Behind a white window frame, a glossy coloured skin closes the side of a robot's cabin and wraps round its rear corner. Axes in mm: x outboard from the centreline, y from the drive axle toward that corner, z up from the floor.

Neighbours:
- The window frame's bosses end at x 208, at (y -45, z 835), (20, 835), (-45, 625) and (-28, 430). They take 2.9 mm screws from inside.
- Door hinges end at y -103 outboard of x 204. Inboard of that they run on to y -86.
- Cable clips inside reach x 204, and the steel shelves reach y 224.
- A rear cover laps over the skin's end from x 126 inward. Its edge lies at y 229.2.
- Below, a tray's rim runs at z 404 up to y 8, falls to z 361 at y 139, and stays there.
- Above, a light bar's underside is at z 857.

People lean on it and wipe it with disinfectant. 1,000 a year, in one colour.

The skin is flat but for one upright bend, so it doesn't need a mould. I laser-cut it from 3 mm blue acrylic, which brings its colour and gloss with it, and bend it hot over a form.

Its outer face is at x 208 on the bosses and at y 229 behind, so the inner faces at x 205 and y 226 clear the clips by 1 mm and the shelves by 2. The corner has an 88 mm outside radius. The front edge stops at y -101, 2 mm behind the hinges' outer parts, and the skin passes 1 mm outside the rest of them. The rear end runs in to x 112, which puts 14 mm of it under the rear cover and hides the cut edge.

The lower edge follows the tray's sloping rim with a 0.5 mm seam, and the top stops at z 856.5, 0.5 mm under the light bar.

Acrylic cracks at tight holes and grows in the warm, so the four holes are 3.8 mm for 2.9 mm screws. Alcohol in disinfectant also crazes it wherever cutting and bending have left stress. Each skin must therefore be annealed after bending, at about 80 °C for four hours, and cooled slowly.

The model, in FreeCAD:

```python
"""Left blue panel. It lies at negative x: outboard is -x here."""

import math
import FreeCAD as App
import Part
from FreeCAD import Vector

PANEL = 3  # heat-bent sheet
SEAM = 0.5
SLOT_TOP = 284
BLUE_HALF, BLUE_END, BLUE_R, BLUE_TOP = 208, 229, 88, 856.5
BLUE_FRONT_Y, BLUE_INNER_X = -101, 112
BLUE_SCREWS = [(-45, 835), (20, 835), (-45, 625), (-28, 430)]
SKIRT_HIGH = 404
SKIRT_LOW = 361
SKIRT_RAMP_Y = 8


def folded(z):
    """The section of the bent sheet at height z."""
    cx, cy = -BLUE_HALF + BLUE_R, BLUE_END - BLUE_R
    inner_r = BLUE_R - PANEL
    c = math.sqrt(0.5)

    a = Vector(-BLUE_HALF, BLUE_FRONT_Y, z)
    b = Vector(-BLUE_HALF, cy, z)
    outer_mid = Vector(cx - BLUE_R * c, cy + BLUE_R * c, z)
    d = Vector(cx, BLUE_END, z)
    e = Vector(-BLUE_INNER_X, BLUE_END, z)
    f = Vector(-BLUE_INNER_X, BLUE_END - PANEL, z)
    g = Vector(cx, BLUE_END - PANEL, z)
    inner_mid = Vector(cx - inner_r * c, cy + inner_r * c, z)
    h = Vector(-BLUE_HALF + PANEL, cy, z)
    i = Vector(-BLUE_HALF + PANEL, BLUE_FRONT_Y, z)

    curves = [
        Part.LineSegment(a, b),
        Part.Arc(b, outer_mid, d),
        Part.LineSegment(d, e),
        Part.LineSegment(e, f),
        Part.LineSegment(f, g),
        Part.Arc(g, inner_mid, h),
        Part.LineSegment(h, i),
        Part.LineSegment(i, a),
    ]
    return Part.Face(Part.Wire([curve.toShape() for curve in curves]))


def skirt_line(lift=0):
    """All that lies above the sloping rim of the tray below, here called the skirt."""
    ramp_end = BLUE_END - BLUE_R - 2
    corners = [(-400, SKIRT_HIGH), (SKIRT_RAMP_Y, SKIRT_HIGH), (ramp_end, SKIRT_LOW), (400, SKIRT_LOW), (400, 1000), (-400, 1000)]
    points = [Vector(-400, y, z + lift) for y, z in corners]
    return Part.Face(Part.makePolygon(points + points[:1])).extrude(Vector(800, 0, 0))


def make_blue_panel():
    panel = folded(SLOT_TOP).extrude(Vector(0, 0, BLUE_TOP - SLOT_TOP))
    panel = panel.common(skirt_line(SEAM))
    holes = [
        Part.makeCylinder(3.8 / 2, PANEL + 2, Vector(-BLUE_HALF - 1, y, z), Vector(1, 0, 0))
        for y, z in BLUE_SCREWS
    ]
    return panel.cut(holes).removeSplitter()


result = make_blue_panel()
Part.show(result)
```
